Across the knuckles of a data glove, four cloth panels begin, and four flat cables slip in under their rear edges; the part needed here finishes those edges and holds them down. Take the panels' straight rear edge as x = 0, forward positive, and measure s from the top of the knuckles, positive toward the thumb. The panels' outside is arched to about 100 mm radius. At s = -45 the glove turns down the little finger's side with a 6 mm radius. The finished edge should follow the knuckles: x = -9 at s = -53, about -3 from s = -12 to 26, and +2 at s = 50. From s = 42 toward the thumb, a side tape covers the panels' rear edge as far as x = 0.5. It is rubbed by cables and washed often. One a glove, 600 a year.

One strip runs the whole way from s = -53 to 50, so there is no joint for a cable to catch. Elastic 1.2 mm thick is firm enough to keep the opening's edge from curling and still gives with the hand.

Its rear edge follows the knuckle line. At 7 mm wide it laps the panels by about 4 mm over the middle, where three of the four cables enter. Past s = 45 it runs ahead of the panels' edge, which the side tape covers there. Toward the little finger the line falls back to x = -9, and a 7 mm strip would stop 2 mm short of the panels. One that widens to 9 mm there just reaches them. That is too little to hold them down: from s = -40 to -53 its front row of stitches runs behind the panels' edge, by 1.5 mm at the end, and the little finger's cable, near s = -38, enters where the lap is under 2 mm. So the front edge stays at x = 4 from s = -12 to -53, which makes the strip 13 mm wide at that end and keeps the front row of stitches 2.4 mm inside the panels' edge.

The curve in plan can't be made from straight tape without puckers, so the strip is laser-cut to shape, which also seals the edges. It is then set to the 100 mm arch and the 6 mm turn at the side.

Two lines, 0.4 mm wide and 0.25 deep, are scored 1.6 mm inside the edges. They guide the sewing and sink the thread below the surface.

The part in CadQuery (millimetres):

```python
"""Binding.

x runs forward, y toward the thumb, z out of the back of the hand. The panels' rear edge, x = 0 in the brief,
is at x = 42 here, and the top of the knuckles, s = 0, is at y = 3.
"""

import math
import cadquery as cq

CLOTH, CHANNEL = 0.8, 1.7  # a cable's channel lies between the two layers
ARCH, ARCH_Y, ARCH_Z = 86, 3, -0.7
STALL_HALF = 10.4
BINDING_THICK, BINDING_WIDTH, BINDING_FRONT = 1.2, 7, 46  # the front edge never falls behind x = 46, so that it laps the panels by 4
BINDING = ((-53, 33), (-40, 35.7), (-28, 37.6), (-12, 38.8), (8, 39.2), (26, 39.2), (38, 40), (50, 44))  # along the arch, rear edge
BINDING_WRAP = (-45, 6)  # where it turns down on the little-finger side, and its radius there
TOPSTITCH, TOPSTITCH_EDGE = (0.4, 0.25), 1.6  # width and depth of the scored line that a row of stitches lies in, and how far in it runs
CROWN = STALL_HALF + 2 * CLOTH + CHANNEL
BINDING_R = ARCH + CROWN - 0.15


def between(rows, count):
    """Rows at even steps, on curves that pass through the given ones and never overshoot them."""
    rates = [[(q - p) / (b[0] - a[0]) for p, q in zip(a, b)] for a, b in zip(rows, rows[1:])]
    means = [[2 * p * q / (p + q) if p * q > 0 else 0 for p, q in zip(a, b)] for a, b in zip(rates, rates[1:])]
    slopes, out = [rates[0], *means, rates[-1]], []
    for i in range(count):
        x = rows[0][0] + (rows[-1][0] - rows[0][0]) * i / (count - 1)
        k = min(sum(row[0] <= x for row in rows) - 1, len(rows) - 2)
        h = rows[k + 1][0] - rows[k][0]
        t = (x - rows[k][0]) / h
        out.append([(1 + 2 * t) * (1 - t) ** 2 * a + t * (1 - t) ** 2 * h * p + t * t * (3 - 2 * t) * b + t * t * (t - 1) * h * q
                    for a, b, p, q in zip(rows[k], rows[k + 1], slopes[k], slopes[k + 1])])
    return out


def binding_frame(s):
    """The underside of the binding, s along it from the top of the arch: a point and the way out."""
    knee, radius = BINDING_WRAP
    on_top, round_side = max(s, knee) / BINDING_R, min(s - knee, 0) / radius
    spoke, out = (cq.Vector(0, math.sin(angle), math.cos(angle)) for angle in (on_top, on_top + round_side))
    return cq.Vector(0, ARCH_Y, ARCH_Z - ARCH) + spoke * (BINDING_R - radius) + out * radius, out


def binding_edges(count):
    """Its rear and front edge at even steps; it widens to 13 toward the little finger, where its front edge runs straight."""
    return [(s, x, max(x + BINDING_WIDTH, BINDING_FRONT)) for s, x in between(BINDING, count)]


def topstitch_lines(x0, x1):
    return x0 + TOPSTITCH_EDGE, x1 - TOPSTITCH_EDGE


width, depth = TOPSTITCH
sections = []
for s, x0, x1 in binding_edges(48):
    at, out = binding_frame(s)
    plane = cq.Plane(origin=at, xDir=(1, 0, 0), normal=cq.Vector(1, 0, 0).cross(out))
    points = [(x1, 0), (x0, 0), (x0, BINDING_THICK)]
    for x in topstitch_lines(x0, x1):
        points += [
            (x - width / 2, BINDING_THICK),
            (x - width / 2, BINDING_THICK - depth),
            (x + width / 2, BINDING_THICK - depth),
            (x + width / 2, BINDING_THICK),
        ]
    points.append((x1, BINDING_THICK))
    sections.append(cq.Workplane(plane).polyline(points).close().val())

result = cq.Workplane(obj=cq.Solid.makeLoft(sections))
```
